A fixed motor slides a sample tray's arm in and out by driving this toothed part, which is carried on the arm's flat aluminium frame and must run without grease. The brass pinion has 17 teeth of module 0.6 and 20° pressure angle; its axis is 8.5 mm off the frame and travels 121 mm along it, with teeth up to 6 mm above the frame's lower edge. From the rear end of that path, M2.5 holes in the frame lie at −9 mm, 3 mm above the edge, and at 117 mm, 9.5 mm above it; the frame ends at 121.5 mm, a rail block passes 8.5 mm above the edge as far as 112 mm, the motor slips at 12 N, and 3,000 pieces are needed yearly.

Running dry against brass points to acetal, and fine teeth at 3,000 a year to moulding. The flat back lies in one half of the mould and the teeth in the other.

The pitch line is 8.5 − 5.1 = 3.4 mm off the frame, which leaves 2.65 mm of solid back under the teeth. The toothed bar is 129 mm long, at least 3.5 mm past the pinion's path at each end, and 6 mm wide. At 12 N on a tooth's tip the root sees 12 N × 1.35 mm / 2 mm³ = 8 MPa, little for acetal. The gaps are 0.08 mm wider than the standard half pitch, for backlash.

At the front the frame ends almost where the pinion stops, so there is no room for a screw beyond the teeth. That tab stands above them instead, just past the rail block's travel. Its hole is round and the rear one is a slot: over 126 mm, acetal outgrows aluminium by about 0.1 mm for each 10 °C.

CAD program (build123d, mm):

```python
"""Gear rack. Its back lies on z = 0, against the frame; the frame's lower edge is at y = 105, and the rear end of the pinion's path at x = -53.5."""

import math
from build123d import *

FRAME_Y = 5
MODULE, PINION_TEETH, BACKLASH, PINION, GEAR_Z = 0.6, 17, 0.08, (33.5, -3.5), (105, 111)
GEAR_X, GEAR_SCREWS = (-58, 71), [(-62.5, 108), (63.5, 114.5)]


def outline(points, inset=0, radius=0):
    with BuildSketch() as sketch:
        add(Face(Wire.make_polygon(points)))
        if radius:
            fillet(sketch.vertices(), radius)
        if inset:
            offset(amount=-inset, kind=Kind.INTERSECTION)
    return sketch.face()


def tapered(face, z0, z1, draft):
    """A flat shape extruded from z0 to z1, narrowing by the draft."""
    solid = Solid.extrude(Pos(0, 0, z0) * face, (0, 0, z1 - z0))
    return solid.draft(solid.faces().filter_by(Plane.XY, reverse=True), Plane((0, 0, z0), z_dir=(0, 0, z1 - z0)), draft) if draft else solid


def prism(points, z0, z1, draft=1):
    return tapered(outline(points), z0, z1, draft)


def pad(x0, x1, y0, y1, z0, z1, draft=1):
    return prism([(x0, y0), (x1, y0), (x1, y1), (x0, y1)], z0, z1, draft)


def slab(points, y0, y1):
    """An outline in x, z from y0 to y1."""
    return Solid.extrude(Face(Wire.make_polygon([(x, y0, z) for x, z in points])), (0, y1 - y0, 0))


pitch, line, (low, high) = math.pi * MODULE, FRAME_Y - PINION[1] - MODULE * PINION_TEETH / 2, GEAR_Z
half = lambda h: pitch / 4 + BACKLASH / 2 + h * math.tan(math.radians(20))
gaps = [PINION[0] + k * pitch for k in range(math.ceil((GEAR_X[0] + 1 - PINION[0]) / pitch), int((GEAR_X[1] - 1 - PINION[0]) / pitch) + 1)]
teeth = [(x + side * half(h), line + h) for x in gaps for side, h in ((-1, MODULE), (-1, -1.25 * MODULE), (1, -1.25 * MODULE), (1, MODULE))]
with BuildPart() as rack:
    add(slab([(GEAR_X[0], 0), *teeth[1:-1], (GEAR_X[1], 0)], low - 1, high + 1) & pad(GEAR_X[0] - 1, GEAR_X[1] + 1, low, high, 0, 5))
    add([pad(GEAR_SCREWS[0][0] - 4.5, GEAR_X[0] + 2, low, high, 0, 2), pad(GEAR_SCREWS[1][0] - 4, GEAR_SCREWS[1][0] + 4, high - 1, GEAR_SCREWS[1][1] + 3.5, 0, 2)])
    with BuildSketch():
        with Locations(GEAR_SCREWS[0]):
            SlotOverall(3.7, 2.7)
        with Locations(GEAR_SCREWS[1]):
            Circle(1.35)
    extrude(amount=2, mode=Mode.SUBTRACT)

result = rack.part
```
